Design the ring that bolts a load lock chamber to a CF160 gate valve and takes the thrust of the copper gasket, estimated at 350 N per mm round a 166.1 mm circle. The valve fixes the ISO 3669 pattern: 203 mm outside, 22 mm thick, 20 M8 screws in 8.4 mm holes on 181 mm, and a 171.4 mm recess that centres a 2 mm gasket, whose underside ends up 1 mm below the face and must be reachable by test helium. Measured from that face, a separate seal ring of 171.3 mm outside has its back, chamfered 0.3 mm round the outer edge, 14 mm down, and the chamber's 158 mm tube comes up through the middle from behind; 50 are made a year, and they are baked at 150 °C.

Because the seal ring is separate, this part needs no fine edge, only a stepped bore, and can be turned from 304L with ordinary tools. The 171.4 mm recess simply runs on down to 14 mm. Its wall centres both gasket and seal ring, and its floor carries the thrust: 350 x π x 166.1 = 183 kN on about 3,230 mm², or 57 MPa.

The hole behind is 158.2 mm, so the ring slides over the tube with 0.2 mm of play, helped by a 0.5 mm lead-in.

Only 0.6 mm of metal stands between the screw holes and the recess. The standard's sizes cause that, so the holes are drilled before the recess is turned. Two opposed grooves, 1.5 mm wide and deep, open below the tightened gasket for helium. The holes straddle them.

The part in CadQuery (millimetres):

```python
"""Main flange."""

import cadquery as cq

TURNED_PLAY = 0.2  # round a turned piece
BODY_D = 159
SKIM = 0.5  # the body's end is turned true for the main flange's socket
SPIGOT_D = BODY_D - 2 * SKIM
EDGE = 0.5  # chamfer on the outer rims, and lead-in for the tube

# CF160
D = 203
THICK = 22
HOLES = 20
HOLE = 8.4
CIRCLE = 181
RECESS = 171.4
SEAT = 14
SOCKET_D = SPIGOT_D + TURNED_PLAY

LEAK_GROOVE_WIDTH = 1.5
LEAK_GROOVE_DEPTH = 1.5  # opens under the tightened gasket


def bolt_holes():
    """The holes straddle the leak grooves, which lie along x."""
    return cq.Workplane("XY").polarArray(CIRCLE / 2, 180 / HOLES, 360, HOLES)


ring = (
    cq.Workplane("XY")
    .circle(D / 2)
    .circle(SOCKET_D / 2)
    .extrude(-THICK)
    .edges("%CIRCLE")
    .chamfer(EDGE)
)
recess = cq.Workplane("XY").circle(RECESS / 2).extrude(-SEAT)
bolts = bolt_holes().circle(HOLE / 2).extrude(-THICK)
leak_grooves = cq.Workplane("XY").rect(D, LEAK_GROOVE_WIDTH).extrude(-LEAK_GROOVE_DEPTH)

result = ring.cut(recess).cut(bolts).cut(leak_grooves)
```
